Twelve joints on a motion platform each hold a forked yoke against a steel plate. This part locates the yoke and lets a single M20 socket screw clamp it. The yearly need is 24.

Heights are from the face where plate and yoke meet.
- Plate side: a 60 mm bore for 19.75 mm, then an 81 mm counterbore, open outward.
- Yoke side: a 60 mm pocket 16 mm deep, with an M20 thread behind it.
- Nothing, screw included, may stand more than 31.75 mm out on the plate side, where a payload may lie.
- The leg loads the joint with up to 75 kN sideways and 80 kN of pull.
- The screw is tightened to about 180 kN.
- It must come apart for service.

One screw can clamp the yoke, but it shouldn't also take 75 kN sideways. A turned bush does that: its 59.96 mm shank passes through the plate and 14.25 mm into the yoke, stopping short of the pocket's floor so that the clamping force goes through the plate. Less the chamfers, the pocket bears 75,000 / (60 × 12.25) = 102 MPa.

An 80 mm head, 12 mm thick, sits in the plate's counterbore and ends at the 31.75 mm limit. The screw's head drops into a 33 mm counterbore 21 mm deep, 1 mm below the bush's face. That leaves a ring of 60 by 33 mm, or 1,970 mm², as the weakest section under the screw: 180 kN gives 91 MPa.

The bearing face of the screw's 30 mm head may be only 28.87 mm across, and it bears on a ring 24 mm across inside, at 180,000 / 202 = 891 MPa. That is too much as drawn: even 42CrMo4, quenched and tempered, bears only about 850 MPa. The chamfer where the 22 mm hole meets the counterbore's floor must come down from 1 mm to 0.5 mm; the ring is then 23 mm across inside and bears 180,000 / 239 = 753 MPa, which that steel takes. Shank and shoulder are turned in one chucking, so they are square to each other; the counterbore follows in the second.

The part in build123d (millimetres):

```python
"""Yoke bush; z = 0 is the outer face of its head, 31.75 mm out from where plate and yoke meet, and z runs toward the yoke."""

from collections import namedtuple
from build123d import *

Turned = namedtuple("Turned", "z outside bore edge", defaults=((), 1))
CLEAR = {5: 5.5, 6: 6.6, 8: 9, 10: 11, 12: 13.5, 16: 17.5, 20: 22}  # ISO 273
SINK = {8: 14, 10: 18, 12: 20, 16: 26, 20: 33}  # counterbores for ISO 4762
LEAD_IN = 1
EDGE_BREAK = 0.5  # of a shoulder over a relief, which this part lacks
BUSH_HEAD_D = 80
BUSH_HEAD_T = 12
BUSH_D = 60
BUSH_L = 46
BUSH_SINK = 21
YOKE_BUSH = Turned(0, [(BUSH_HEAD_D, BUSH_HEAD_T), (BUSH_D - 0.04, BUSH_L)], [(SINK[20], BUSH_SINK), (CLEAR[20], BUSH_L)])


def contour(rows, z, side, edge):
    """(radius, z) along an outside (side 1) or a bore (side -1); standing corners are chamfered, those of grooves are not, and a shoulder over a relief is broken."""
    radii = [d / 2 for d, _ in rows]
    groove = [0 < k < len(rows) - 1 and r > 0 and side * (radii[k - 1] - r) > 0 < side * (radii[k + 1] - r) for k, r in enumerate(radii)]
    points = []
    for k, (r, (_, top)) in enumerate(zip(radii, rows)):
        for other, at, way in ((k - 1, z, 1), (k + 1, top, -1)):
            step = (0 if groove[other] else side * (r - radii[other])) if 0 <= other < len(rows) else r
            shoulder = side > 0 and 0 <= other < len(rows) and groove[other] and r > radii[other - way]
            size = min(edge, EDGE_BREAK if shoulder else step / 2)
            points += [(r - side * size, at), (r, at + way * size)][::way] if size > 0 else [(r, at)]
        z = top
    return points


def section(points):
    return Face(Wire.make_polygon([(r, 0, z) for r, z in points]))


def profile(shape):
    """Half the section of a turned shape."""
    bore = shape.bore or [(0, shape.outside[-1][1])]
    return section(contour(shape.outside, shape.z, 1, shape.edge) + contour(bore, shape.z, -1, min(shape.edge, LEAD_IN))[::-1])


shape = YOKE_BUSH

with BuildPart() as part:
    revolve(profile(shape), Axis.Z)

result = part.part
```
